On the carriage of a telescopic robot arm, this part carries the two bumpers that end the arm's travel up and down. It stands on a vertical plate 12 mm thick; from that plate's face and the drive belt's height, the moving strikers pass 75 mm out and must be met at z = 90 mm on the way down and z = -20 mm on the way up, by bumpers 25 mm in diameter and 40 mm high with M6 × 10 studs. The moving column passes 46 mm to one side. At 1.5 m/s the arm acts like 57 kg, so a runaway brings 64 J, about 6.4 kN at its peak if a bumper gives 20 mm; the yearly number is 400.

The two striking planes are 110 mm apart and the bumpers take 80 mm, which leaves an arm 30 mm high between them. One M6 thread through it takes a stud from each side.

The blow acts 75 mm from the plate, a moment of 480 N·m. A foot only 30 mm high would give its screws about 20 mm of lever and pull 24 kN, more than an M6 of class 8.8 should bear. So the foot is 70 mm high, with a sloping gusset down to the arm. Three M6 screws at z = 30, 66 and 82 mm then see 6.8 kN at most.

The piece is milled from aluminium 6061, 24 mm wide. Where the gusset meets the arm the stress is only 30 MPa. The screws enter from behind the plate into threads 13 mm deep.

CAD program (CadQuery, mm):

```python
"""Lift stop."""

import cadquery as cq

LIFT_STOP_W = 24
LIFT_STOP_Z = (20, 50)
LIFT_STOP_GUSSET = (58, 20, 90)
LIFT_STOP_HOLES = (30, 66, 82)
LIFT_BUFFER_X = -75

(low, high), (reach, back, top), tip = LIFT_STOP_Z, LIFT_STOP_GUSSET, LIFT_BUFFER_X - 13

stop = (
    cq.Workplane("XZ")
    .polyline([(0, low), (0, top), (-back, top), (-reach, high), (tip, high), (tip, low)])
    .close()
    .extrude(LIFT_STOP_W / 2, both=True)
    .edges(cq.selectors.NearestToPointSelector((-reach, 0, high)))
    .fillet(8)
)

# Blind M6 threads, with the tap drill's run beyond them.
stop = (
    stop.copyWorkplane(cq.Workplane("YZ"))
    .pushPoints([(0, z) for z in LIFT_STOP_HOLES])
    .hole(6, 13)
    .copyWorkplane(cq.Workplane("YZ"))
    .pushPoints([(0, z) for z in LIFT_STOP_HOLES])
    .hole(5, 16)
)

stop = (
    stop.copyWorkplane(cq.Workplane("XY", origin=(0, 0, high)))
    .pushPoints([(LIFT_BUFFER_X, 0)])
    .hole(6)
)

result = stop
```
